In a small servo, a temperature sensor on the circuit board must follow the heat of the motor beside it.

- The motor's steel can has a flat, upright side. The sensor is a tiny chip soldered to the board, its centre 1.4 mm from that flat.
- This part must carry heat from can to chip and keep the two electrically apart at 8.4 V.
- It is fixed to the motor first. The board then comes up from below, so the chip meets the part with some misfit and must not be cracked.
- Room: 3.7 mm upward from the board, 3.4 mm along the can.
- The motor's winding may reach 110 °C.
- Yearly need: 30,000.

Misfit and a fragile chip call for something soft, and the heat path calls for a filled material. Heat-conducting silicone sheet gives both, insulates, and stands 110 °C. An adhesive face sticks it to the can before the board arrives.

The pad is 2.0 mm thick, so from the can's flat it reaches 0.6 mm past the chip's centre and presses down over it. It is 3.0 mm along the can and 2.5 mm tall, which fits the room and gives more contact on the can than the chip needs. A plain block can be cut from sheet on a steel-rule die. Its corners are rounded to 0.6 mm.

The part in CadQuery (millimetres):

```python
"""Insulating pad, drawn lying on its can face.

That face is at z = 0, centred on the origin. x runs along the can, y points up from the board and z away from the can.
"""

import cadquery as cq

PAD_W = 3.0
PAD_H = 2.5
PAD_T = 2.0
PAD_R = 0.6

result = (
    cq.Workplane("XY")
    .rect(PAD_W, PAD_H)
    .extrude(PAD_T)
    .edges("|Z")
    .fillet(PAD_R)
)
```
